Inside a quadcopter's moulded body, this part anchors the inner end of one rotor arm. Take the arm's axis as datum. The arm ends in a 19.9 mm round tail, 20 mm long, to be held over its full length. The underside of the deck lies 17.5 mm above the axis. A 2 mm metal plate lies 14.5 mm below it, with four 3.2 mm holes, 21 mm apart across the arm and 11 mm along it. Moulded ribs flank the space, 28.2 mm apart at the deck, with 0.7 mm fillets at their roots. A cross rib under the deck takes push along the arm; its pad, 6 mm wide, reaches 5.5 mm down from the deck, so it ends 2 mm above the tail, and it stands 0.1 mm further in than the tail's inner end. The rotor lifts with 50 N, 369 mm out from the middle of the tail. Each aircraft has four arms, so 400 are needed a year.

The lift bends the arm with 50 N × 369 mm = 18.5 N·m. If the block fills the full 32 mm between deck and plate, its inner end meets the rib's whole pad, whose middle lies 29.25 mm above the plate. It turns the bending into a couple of about 630 N along the arm: push on the pad, pull on the plate. Each of four M3 screws then takes some 158 N across its thread, which aluminium holds easily.

The shape is a slice of bar, 28 × 32 mm, sawn 20 mm long. Round-edged bar with 1 mm corners clears the ribs' fillets without any milling. One jig sets the 20 mm bore, which leaves 0.1 mm on the diameter for adhesive, and the four tapped holes. The bore leaves 4 mm of wall at each side and 4.5 mm below. Threads are 7.5 mm deep, and their drill points stop short of the bore. The block is anodised.

The model, in build123d:

```python
"""Root block. Takes the arm's tail inside the body. Its top bears on the deck and its foot is screwed to the plate, 32 mm apart.

x runs outward along the arm's axis and z up. The origin is at the arm's folding hinge, 81 mm outside the block.
"""

from math import radians, tan
from build123d import *

WALL = 2.5
LEAD_IN = 0.5
M3 = 3
DECK = 20
FORK_TAIL = 20
FORK_END = -101
FORK_HEEL = -81
ROOT_WIDE, ROOT_HIGH, ROOT_CORNER, ROOT_TAP = 28, 32, 1, 7.5  # the bar's round edges clear the ribs' fillets
ROOT_SCREWS = [(x, y) for x in (FORK_END + 4.5, FORK_HEEL - 4.5) for y in (-10.5, 10.5)]
TIE_Z = DECK - WALL - ROOT_HIGH
ADD = Mode.ADD
CUT = Mode.SUBTRACT


def oblong(x0, x1, y0, y1):
    return [(x0, y0), (x1, y0), (x1, y1), (x0, y1)]


def outline(points, on=Plane.XY, r=0, inset=0):
    with BuildSketch(on) as sketch:
        Polygon(*points, align=None)
        if inset:
            offset(amount=-inset, kind=Kind.INTERSECTION)
        if r:
            fillet(sketch.vertices(), r)
    return sketch.sketch


def prism(points, low, high, mode=ADD, on=Plane.XY, r=0, inset=0):
    extrude(outline(points, on.offset(low), r, inset), high - low, dir=on.z_dir, mode=mode)


def block(x0, x1, y0, y1, z0, z1, mode=ADD, r=0, on=Plane.XY):
    prism(oblong(*sorted((x0, x1)), *sorted((y0, y1))), *sorted((z0, z1)), mode, on, r)


def turned(profile, mode=ADD, on=Plane.XY):
    """Revolves (diameter, height) points about the plane's normal."""
    across = Plane(on.origin, x_dir=on.x_dir, z_dir=-on.y_dir)
    revolve(outline([(d / 2, z) for d, z in profile], across), Axis(on.origin, on.z_dir), mode=mode)


def seat(mouth, way, d, deep):
    """A flat-bottomed bore with a lead-in."""
    turned([(0, 0), (d + 2 * LEAD_IN, 0), (d, LEAD_IN), (d, deep), (0, deep)], CUT, Plane(mouth, z_dir=way))


def bore_to_point(d, mouth, floor):
    """Profile of a drilled hole, from its point to its mouth."""
    cone = d / 2 / tan(radians(59))
    return [(0, floor + (cone if floor > mouth else -cone)), (d, floor), (d, mouth)]


ASTERN = (-1, 0, 0)

with BuildPart() as part:
    block(-ROOT_WIDE / 2, ROOT_WIDE / 2, TIE_Z, TIE_Z + ROOT_HIGH, FORK_END, FORK_HEEL, r=ROOT_CORNER, on=Plane.YZ)
    seat((FORK_HEEL, 0, 0), ASTERN, FORK_TAIL, FORK_HEEL - FORK_END)
    for at in ROOT_SCREWS:
        turned([(0, TIE_Z), (M3, TIE_Z), (M3, TIE_Z + ROOT_TAP), *bore_to_point(2.5, TIE_Z + ROOT_TAP, TIE_Z + ROOT_TAP + 1.5)[::-1]], CUT, Plane.XY.move(Pos(*at, 0)))

result = part.part
```
